- Couples a flat balance bar, which swings level, to a push link, which swings up and down, in the finger drive of a prosthetic hand.
- Datum: the upright pin in the bar's end; x points along the link to the finger.
- Bar: 3 mm thick, with an end radius of 3.6 mm. It widens to a 4.8 mm radius at its pivot, 10.25 mm to the side, and tilts up to 25° either way on a yoke, which may itself tilt by 10°.
- Yoke: 3 mm thick, 0.2 mm above the bar, so the clevis's upper prong swings beside its arms. They end in a 3.8 mm radius over the bars' pivots, and the beam that joins them begins 9.5 mm behind these.
- Link: 3.6 mm thick, with an eye 8 mm across on a level pin. As the bar tilts, it swings about 2° sideways.
- Both pins are hardened, 2.5 mm across and 8 mm long, with 0.25 mm chamfers and a knurled tail that is pressed in flush; bar and link turn on them.
- Above, a slider passes 4.9 mm over the bar's middle plane.
- Load: a push of 190 N along x, estimated, when one finger is blocked.
- 120 a year, four for each hand.

Two forks at right angles do the job, with their pins 12 mm apart. The rear slot is 3.4 mm high and reaches 8.2 mm ahead of the bar's pin. At 25° the bar's flank comes to about 6.9 mm, so it swings clear. With the yoke fully tilted the same way, at 35°, it would come to 8.7 mm, past the slot's end. But the link swings about 2° along with the bar's end, which brings it to between 8.1 and 8.3 mm: it just touches, and the link's play on its pin gives way. The front slot is 4.0 mm wide and begins at 7.5 mm, half a millimetre behind the link's eye.

The body is 8.6 mm square, which leaves 0.6 mm under the slider. Round the bar's pin it narrows to 7.2 mm, and its cut corners stay within 3.9 mm of the pin. At 25° the pin lies 4.3 mm behind the yoke's pivots, so 1.2 mm is left before the yoke's beam. Where the slots cross, only four corners remain, each 2.3 by 2.6 mm: 190 N on 24 mm² is 8 MPa. Round the link's pin the lead-ins leave 1.7 mm of each cheek. The pin is flush at its tail, so its chamfered end stops short in the far cheek and bears there on only 1.15 mm: 95 / (1.15 × 2.48) = 33 MPa.

Printed PETG yields at about 45 MPa, so it will do, with about a third to spare at the pin's end. It is printed standing on its heel, so the push presses the layers together. Each fork is then reamed in line to 2.48 mm, and the pins are pressed in. The front corners are rounded.

The model, in OpenSCAD:

```openscad
// Clevis. Two forks at right angles: one swivels on the balance bar, the other holds the push link in line.

$fn = 96;

GAP = 0.2;  // side play between pieces that move on each other
LEAD_IN = 0.3;  // at the mouth of each pivot hole
PIN_PRESS = 2.48;
LINK_T = 3.6;
FORK_W = LINK_T + 2 * GAP;
BAR_T = 3;
CLEVIS_L = 12;  // between the pins, long enough for the bar's swing
CLEVIS_W = 8.6;  // the body's width and height
PUSH_R = 4;

half = CLEVIS_W / 2;
end_r = 3.5;  // rounding of the push link's end
eps = 0.01;

module plan() {
    polygon([
        [-3.4, -1.8], [-1.6, -3.6], [1.5, -3.6], [5.5, -half],
        [CLEVIS_L + half + eps, -half], [CLEVIS_L + half + eps, half],
        [5.5, half], [1.5, 3.6], [-1.6, 3.6], [-3.4, 1.8]
    ]);
}

module side() {
    hull() {
        translate([-5, -half]) square([10, CLEVIS_W]);
        for (s = [-1, 1])
            translate([CLEVIS_L + half - end_r, s * (half - end_r)]) circle(end_r);
    }
}

// A pin's hole through both cheeks of a fork, with a lead-in at each mouth.
module pin_hole(d, slot) {
    r = d / 2;
    inner = slot / 2;
    for (m = [0, 1])
        mirror([0, 0, m])
            rotate_extrude()
                polygon([
                    [0, inner - eps],
                    [r + LEAD_IN + eps, inner - eps],
                    [r, inner + LEAD_IN],
                    [r, half - LEAD_IN],
                    [r + LEAD_IN + eps, half + eps],
                    [0, half + eps]
                ]);
}

difference() {
    intersection() {
        linear_extrude(CLEVIS_W + 2, center = true) plan();
        rotate([90, 0, 0]) linear_extrude(CLEVIS_W + 2, center = true) side();
    }

    // slot for the push link
    translate([CLEVIS_L - PUSH_R - 0.5, -FORK_W / 2, -10])
        cube([20, FORK_W, 20]);

    // slot for the balance bar
    translate([CLEVIS_L - PUSH_R + 0.2 - 20, -10, -(BAR_T + 2 * GAP) / 2])
        cube([20, 20, BAR_T + 2 * GAP]);

    pin_hole(PIN_PRESS, BAR_T + 2 * GAP);
    translate([CLEVIS_L, 0, 0]) rotate([90, 0, 0]) pin_hole(PIN_PRESS, FORK_W);
}
```
